The right end of a lamp's glass shade turns on this piece, which also leads the mains wires to the bulb. Datum: the shoulder that clamps a disc against the arm's ball end.

Outward from the datum:
- disc, 6.25 mm thick, bore 10.2 mm
- ball end, tapped M10 x 1, 9.5 mm deep

Inward, in this order:
- friction washer 3 mm, bore 12.2 mm
- rubber grommet with the glass, 7.5 mm when squeezed, bore 12.2 mm
- washer 2.5 mm and wave spring, both of 13 mm bore. The spring must be held at exactly 4 mm.
- washer 2 mm, bore 10.5 mm, and M10 x 1 nut 5 mm
- lamp holder, M10 x 1, 10 mm deep

Wire sleeve: 5 mm, no sharp edges. Load: 50 N across the axis, 6.75 mm inward. The piece is tightened to 2 N m with a spanner and never turns. 3,000 a year.

The spring's length sets how firmly the shade holds, so it must not depend on how hard someone turns a nut. The inward parts add up to 3 + 7.5 + 2.5 + 4 = 17 mm. The 12 mm journal is made exactly that long and ends in a second shoulder, where the nut's washer stops.

Beyond it, 16 mm of M10 x 1 thread takes washer and nut and leaves 9 mm for the lamp holder. On the other side a 13.75 mm stub passes the disc and enters the ball by 7.5 mm.

A 7 mm bore, countersunk at both ends, clears the sleeve. The stub's thread is thinnest: 50 N x 13 mm / 35 mm3 = 19 MPa, plus about 50 MPa from tightening, which C360 brass bears.

Two flats, 11 mm across and 5 mm long, take the spanner. They lie at the journal's inner end, so the grommet still turns on a full round. The piece is turned from bar, then the flats are milled.

The model, in CadQuery:

```python
"""Pivot. Hollow for the sleeved wires; nut and holder go on its long end."""

import cadquery as cq

LAMP_THREAD = 10
THREAD_DEPTH = 0.7
WIRE_WAY = 7
CHAMFER = 0.5  # on the mouths of the wire way
YOKE_HALF = 145
BALL_L = 17
ROSETTE_H = 8.5
FLANGE = 2
SQUEEZE = 0.25
JOURNAL_D = 12
PIVOT_ENTRY = 7.5
NIPPLE_L = 16
FLATS = 11
FLATS_L = 5
FIBRE = 3
WASHER = 2.5
SPRING = 4
SHADE_HALF = 117
GLASS = 4
ROSETTE_X = YOKE_HALF - BALL_L - ROSETTE_H
SHOULDER_X = SHADE_HALF + FLANGE - SQUEEZE + FIBRE
RECESS_DEPTH = SHOULDER_X - ROSETTE_X
WASHER_X = SHADE_HALF - GLASS - FLANGE + SQUEEZE
NUT_WASHER_X = WASHER_X - WASHER - SPRING
STUB_L = ROSETTE_H - RECESS_DEPTH + PIVOT_ENTRY
JOURNAL_L = SHOULDER_X - NUT_WASHER_X
PIVOT_L = JOURNAL_L + NIPPLE_L


def stub():
    """The thread that goes through a rosette into its ball, and the shoulder at z = 0."""
    r = LAMP_THREAD / 2
    return [(0, -STUB_L), (r - THREAD_DEPTH, -STUB_L), (r, THREAD_DEPTH - STUB_L), (r, 0), (JOURNAL_D / 2, 0)]


def pivot_section():
    r = LAMP_THREAD / 2
    points = [*stub(), (JOURNAL_D / 2, JOURNAL_L), (r, JOURNAL_L), (r, PIVOT_L - THREAD_DEPTH), (r - THREAD_DEPTH, PIVOT_L), (0, PIVOT_L)]
    return cq.Workplane("XZ").polyline(points).close()


flats = (
    cq.Workplane("XY", origin=(0, 0, JOURNAL_L - FLATS_L))
    .rarray(1, FLATS + 2, 1, 2)
    .rect(JOURNAL_D, 2)
    .extrude(FLATS_L)
)

pivot = (
    pivot_section()
    .revolve(360, (0, 0), (0, 1))
    .faces(">Z").workplane()
    .cskHole(WIRE_WAY, WIRE_WAY + 2 * CHAMFER, 90)
    .faces("<Z").workplane()
    .cskHole(WIRE_WAY, WIRE_WAY + 2 * CHAMFER, 90)
    .cut(flats)
)

result = pivot
```
